This frame joins a prosthesis's pylon to its powered ankle, 500 a year, in sweat and rain; positions are (back,up) in mm from the ankle axis. A tongue on the foot, 13.9 wide, turns at (0,0) on a 10 mm shaft in two bushes, 12 outside with 18×1 flanges, under 6 kN; an actuator eye 10 wide pulls down 4.6 kN on an 8 mm pin at (38,55); a pyramid base 40 across sits at (18,66) under 186 N m, with a 14 mm pilot, central M8, three M5 at radius 14.5 (front, ±45° from back) and two 4 mm dowels 28 apart. Add M2 board screws at (14,17), (14,50), (27,50) inside, on seats 22 from the frame's middle, and (-7,12), (3,12) outside, on seats 25 from it, keypad screws 28 apart at (-13,27), M3 cover screws at (12,8), an M6×0.75 inlet at (52,52), 12 inward, and a flat landing at 20° toe down on pads 14 below the axis, 26 long and centred under it.

Two bearing axes and a bolted deck must stay true to each other under kilonewtons, so I mill one piece from a 7075-T6 billet and ream the bush seats and pin holes in line in the first set-up. The frame is 40 mm wide. A 16 mm fork cut from below clears the tongue and both flanges, 15.9 mm together, and leaves 12 mm cheeks for the bushes. Above it stands a 12 mm deck, so the M8 goes in from inside the fork.

A slot 10.2 mm wide takes the actuator's eye. The 14.9 mm of metal on each side see 4600 / (8 × 29.8) = 19 MPa from the pin. A small lug on the inner face can hold a flat on the pin's head, so that the pin doesn't turn.

Behind the pivot the cheeks' undersides slope by 20°, so they land flat on the pads. A 14 × 30 mm window passes the leads. The piece is tumbled, then anodised against sweat.

The part in FreeCAD (millimetres):

```python
"""Frame. x points back, z up and -y to the leg's inner side; the ankle axis lies at x = -18, z = 120."""

import math
import FreeCAD as App
import Part
from FreeCAD import Vector

UP = Vector(0, 0, 1)
DOWN = Vector(0, 0, -1)
BACK = Vector(1, 0, 0)
OUTER = Vector(0, 1, 0)
INNER = Vector(0, -1, 0)
COARSE = {2: 0.4, 2.5: 0.45, 3: 0.5, 4: 0.7, 5: 0.8, 6: 1, 8: 1.25, 10: 1.5}


class Drilling:
    """A hole from the face at `at`. With `thread` it is tapped that deep to the size d; `mouth` is its countersink's diameter."""

    def __init__(self, at, along, d, depth, thread=0, fine=0, reamed=False, mouth=0, through=False):
        self.at = at
        self.along = along
        self.d = d
        self.depth = depth
        self.thread = thread
        self.fine = fine
        self.reamed = reamed
        self.mouth = mouth
        self.through = through

    @property
    def pitch(self):
        return self.fine or COARSE[self.d]


def polar(r, degrees):
    return r * math.cos(math.radians(degrees)), r * math.sin(math.radians(degrees))


def tan(degrees):
    return math.tan(math.radians(degrees))


PIVOT_Z = 120
PIVOT_X = -18  # ahead of the pylon
TOE_DOWN = 19
UPPER_PIN = (20, 175)  # x, z on the shank
SNUG = 0.012
FRAME_W, FORK_W, FORK_ROOF, DECK_Z, FRAME_FRONT, ARM_Z, TAIL_Z = 40, 16, 174, 186, -30, 166, 172
KEYPAD_Z, KEY_LAND = 147, FRAME_FRONT - 1
SHELF_Z = 103
PAD_T = 3
STOP_ANGLE, STOP_FROM = TOE_DOWN + 1, 6  # the land starts this far behind the pad's middle
STOP_START = Vector(PIVOT_X, 0, PIVOT_Z) + App.Rotation(Vector(0, 1, 0), -STOP_ANGLE).multVec(Vector(STOP_FROM, 0, SHELF_Z + PAD_T - PIVOT_Z))
FRAME_SIDE = [(FRAME_FRONT, 107.7, 2), (STOP_START.x, STOP_START.z), (0, STOP_START.z - STOP_START.x * tan(STOP_ANGLE), 1), (0, ARM_Z, 8), (39, ARM_Z), (39, TAIL_Z), (28, TAIL_Z), (28, DECK_Z, 7), (-19, DECK_Z, 3),
              (FRAME_FRONT, 173, 8), (FRAME_FRONT, KEYPAD_Z + 8), (KEY_LAND, KEYPAD_Z + 3), (KEY_LAND, KEYPAD_Z - 3), (FRAME_FRONT, KEYPAD_Z - 8)]
TAIL_CORNER = [(30, 21), (40, 21), (40, 12.5)]
WINDOW_AT, WINDOW = (-15, 155), (14, 30)
EYE_SLOT_X, EYE_SLOT_W = 10.5, 10.2
PIVOT_BUSH_D = 12
PIN_D, PILOT_D, PILOT_H, DOWEL_Y, DOWEL_D, DOWEL_L = 8, 14, 3, 14, 4, 10
PIN_FLAT, PIN_LUG = 5, (8, 3.4, 1)  # the upper pin's head lies with its flat under this lug
DECK_SCREW_R, DECK_SCREW_TIP = 14.5, DECK_Z + 6
DECK_SCREWS = [(*polar(DECK_SCREW_R, angle), DECK_SCREW_TIP - length) for angle, length in ((180, 16), (-45, 25), (45, 25))]  # x, y and the head's seat
INLET = (34, -12)
COVER_SCREW = (-6, 128)
CONTROL_POSTS, CONTROL_POST_H = [(-4, 137), (-4, 170), (9, 170)], 2
SENSOR_POSTS, SENSOR_POST_H = [(-25, 132), (-15, 132)], 5
POST_D, KEYPAD_SCREW_Y = 5, 14
FRAME_HOLES = [Drilling((PIVOT_X, -FRAME_W / 2, PIVOT_Z), OUTER, PIVOT_BUSH_D, FRAME_W, reamed=True, through=True),
               Drilling((UPPER_PIN[0], -FRAME_W / 2, UPPER_PIN[1]), OUTER, PIN_D, FRAME_W, reamed=True, mouth=8.6, through=True),
               *[Drilling((COVER_SCREW[0], s * FRAME_W / 2, COVER_SCREW[1]), Vector(0, -s, 0), 3, 9, thread=7.5) for s in (-1, 1)],
               *[Drilling((x, -FRAME_W / 2 - CONTROL_POST_H, z), OUTER, 2, 6.5, thread=5) for x, z in CONTROL_POSTS],
               *[Drilling((x, FRAME_W / 2 + SENSOR_POST_H, z), INNER, 2, 6.5, thread=5) for x, z in SENSOR_POSTS],
               *[Drilling((KEY_LAND, s * KEYPAD_SCREW_Y, KEYPAD_Z), BACK, 2, 6.5, thread=5) for s in (-1, 1)],
               Drilling((0, 0, DECK_Z), DOWN, 8.4, DECK_Z - FORK_ROOF, through=True),
               *[Drilling((x, y, DECK_Z), DOWN, 5.3, DECK_Z - seat + 2, through=True) for x, y, seat in DECK_SCREWS],
               *[Drilling((x, y, seat - 2), UP, 9, 2) for x, y, seat in DECK_SCREWS],
               Drilling((0, 0, DECK_Z), DOWN, PILOT_D, PILOT_H + 1, reamed=True, mouth=15),
               *[Drilling((0, s * DOWEL_Y, DECK_Z), DOWN, DOWEL_D - SNUG, DOWEL_L / 2 + 0.8, reamed=True) for s in (-1, 1)],
               Drilling((*INLET, TAIL_Z), DOWN, 6, TAIL_Z - ARM_Z, thread=TAIL_Z - ARM_Z, fine=0.75, through=True)]


def profile(points, v_axis=UP):
    """A closed outline through (u, v) or (u, v, corner radius), with u along x."""
    corners = [Vector(p[0], 0, 0) + v_axis * p[1] for p in points]
    pieces = []
    for i, (u, v, *radius) in enumerate(points):
        corner = corners[i]
        if radius:
            r = radius[0]
            before = (corners[i - 1] - corner).normalize()
            after = (corners[(i + 1) % len(corners)] - corner).normalize()
            half = before.getAngle(after) / 2
            run = r / math.tan(half)
            middle = corner + (before + after).normalize() * (r / math.sin(half) - r)
            pieces.append([corner + before * run, middle, corner + after * run])
        else:
            pieces.append([corner])
    edges = []
    for last, piece in zip(pieces[-1:] + pieces[:-1], pieces):
        edges.append(Part.LineSegment(last[-1], piece[0]).toShape())
        if len(piece) == 3:
            edges.append(Part.Arc(*piece).toShape())
    return Part.Face(Part.Wire(edges))


def rounded(u, v, width, height, r):
    """The points of a rounded rectangle with its low corner at (u, v)."""
    return [(u, v, r), (u + width, v, r), (u + width, v + height, r), (u, v + height, r)]


def drill(part, holes):
    """Cuts a list of Drillings. A blind thread has its core hole and the drill's point beyond it."""
    for hole in holes:
        r, lip = hole.d / 2, max(hole.mouth, hole.d) / 2
        wall = [(0, -1), (lip, -1), *([(lip, 0), (r, lip - r)] if hole.mouth else [])]
        if hole.thread and not hole.through:
            core = r - hole.pitch / 2
            wall += [(r, hole.thread), (core, hole.thread), (core, hole.depth), (0, hole.depth + core * tan(20))]
        else:
            wall += [(r, hole.depth + 0.2 * hole.through), (0, hole.depth + 0.2 * hole.through)]
        tool = profile(wall).revolve(Vector(0, 0, 0), UP, 360)
        tool.Placement = App.Placement(Vector(*hole.at), App.Rotation(UP, hole.along))
        part = part.cut(tool)
    return part


frame = profile(FRAME_SIDE).translated(INNER * (FRAME_W / 2)).extrude(OUTER * FRAME_W)
for posts, height, along in ((CONTROL_POSTS, FRAME_W / 2 + CONTROL_POST_H, INNER), (SENSOR_POSTS, FRAME_W / 2 + SENSOR_POST_H, OUTER)):
    for x, z in posts:
        frame = frame.fuse(Part.makeCylinder(POST_D / 2, height, Vector(x, 0, z), along))
lug = profile(rounded(UPPER_PIN[0] - PIN_LUG[0] / 2, UPPER_PIN[1] + PIN_FLAT + 0.15, *PIN_LUG))
frame = frame.fuse(lug.extrude(INNER * (FRAME_W / 2 + CONTROL_POST_H))).removeSplitter()

# the leads pass through this window
window = profile(rounded(WINDOW_AT[0] - WINDOW[0] / 2, WINDOW_AT[1] - WINDOW[1] / 2, *WINDOW, 5.5))
frame = frame.cut(window.translated(INNER * FRAME_W).extrude(OUTER * (2 * FRAME_W)))

r = FORK_W / 2
fork_end = Part.Arc(Vector(0, -r, 0), Vector(r, 0, 0), Vector(0, r, 0)).toShape()
fork_sides = Part.makePolygon([Vector(0, r, 0), Vector(2 * FRAME_FRONT, r, 0), Vector(2 * FRAME_FRONT, -r, 0), Vector(0, -r, 0)])
fork = Part.Face(Part.Wire([fork_end, *fork_sides.Edges]))
frame = frame.cut(fork.extrude(UP * FORK_ROOF))

eye_slot = profile(rounded(EYE_SLOT_X, -EYE_SLOT_W / 2, FRAME_W, EYE_SLOT_W, 3.2), OUTER)
frame = frame.cut(eye_slot.translated(UP * ARM_Z).extrude(UP * (DECK_Z - ARM_Z)))
for side in (-1, 1):
    frame = frame.cut(profile([(x, side * y) for x, y in TAIL_CORNER], OUTER).extrude(UP * DECK_Z))
frame = drill(frame.removeSplitter(), FRAME_HOLES)

result = frame.removeSplitter()
Part.show(result)
```
